Between the front and rear legs of a spraying drone's skid runs a straight bar, close to the ground. The legs are 22 mm tubes whose ends face each other 343 mm apart. From the joints they run on level, 160 mm in front and 71 mm behind, before they turn up to the frame. At each joint an 18.8 mm spigot reaches 40 mm into the bar. A sleeve of 22.4 mm bore and 28 mm outside covers its last 18 mm in front and 37 mm behind, and rests on the ground. Spigots and sleeves are bonded, and 4 mm rivets cross the joints 9 mm from each end of the bar. If the drone lands hard on a stone, 485 N may press on the middle of the bar. It meets mud, fertiliser and spray; 6,000 are made a year.

Spigot and sleeve leave room for a stock tube of 22 × 1.5 mm, with 0.1 mm for adhesive inside and 0.2 mm outside. The question is whether that wall is strong enough. On a stone the sleeves leave the ground and only the legs hold the bar down, so bar and legs bend as one beam between the points where the legs' bends begin, 71 + 343 + 160 = 574 mm apart. The middle of the bar is 242.5 mm from the rear bend and 331.5 mm from the front one. With the bends taken as hinges, which is on the safe side, the stone bends the tube with 485 N × 242.5 mm × 331.5 mm / 574 mm = 68 N m. Its section modulus is 464 mm³, which gives 146 MPa. 6061-T6 yields at about 276 MPa, so the wall is strong enough.

The tube is sawn square to 343 mm. A jig places one 4.1 mm hole through both walls, 9 mm from each end, for the rivets. Anodising guards against fertiliser. The sleeves are 6 mm larger in diameter, so the runner stays 3 mm off flat ground and does not wear.

CAD program (CadQuery, mm):

```python
"""Runner."""

import cadquery as cq

SKID_D = 22
SKID_WALL = 1.5
REAR_JOINT = -243
FRONT_JOINT = 100
RIVET_X = 9
RIVET_HOLE = 4.1

outside = SKID_D
bore = SKID_D - 2 * SKID_WALL
start = REAR_JOINT
end = FRONT_JOINT

rivet_holes = (
    cq.Workplane("XY")
    .pushPoints([(REAR_JOINT + RIVET_X, 0), (FRONT_JOINT - RIVET_X, 0)])
    .circle(RIVET_HOLE / 2)
    .extrude(SKID_D, both=True)
)

result = (
    cq.Workplane("YZ")
    .workplane(offset=start)
    .circle(outside / 2)
    .circle(bore / 2)
    .extrude(end - start)
    .cut(rivet_holes)
)
```
